The rear half of a crusher's casing, for which 10 kN of weight is allowed, slides 540 mm on two rails when it is opened, and it stands on one flat foot at each side. Two of these pieces brace each foot to the casing's 12 mm side wall. From the wall's outer face, the foot reaches 190 mm outward and the rail bears on it 85 mm out; the foot is 335 mm long, and its last 15 mm run on behind the wall's rear edge. With four to a machine, 240 a year are needed, and they work in dust and rain.

Each foot carries 5 kN at 85 mm from the wall, a moment of 425 N m. Left to the wall alone, over 320 mm of 12 mm plate, that bends it at about 55 MPa. It would hold at rest, but the wall would flex each time the casing is moved or set down, and the foot would tilt on its rail.

I brace it with triangles of 12 mm S235, cut from plate and welded to foot and wall. Each is 235 mm high, which spreads the moment up the wall as a couple instead of leaving it at the bottom edge. The base is 185 mm long, so it passes well beyond the rail and stops 5 mm inside the foot's edge. Both points are cut to 8 mm noses, which the weld won't burn away.

The part in CadQuery (millimetres):

```python
"""Rear gusset, drawn lying flat: x runs up the wall from the foot's top, y outward from the wall's outer face.
HALF and REAR_FOOT_Y are the wall's outer face and the foot's edge, measured from the machine's middle."""

import cadquery as cq

PLATE = 12
HALF = 400
REAR_FOOT_Y = 590
SNIPE = 8
REAR_GUSSET_H = 235

width = REAR_FOOT_Y - HALF - 5

result = (
    cq.Workplane("XY")
    .polyline([(0, 0), (REAR_GUSSET_H, 0), (REAR_GUSSET_H, SNIPE), (SNIPE, width), (0, width)])
    .close()
    .extrude(PLATE)
)
```
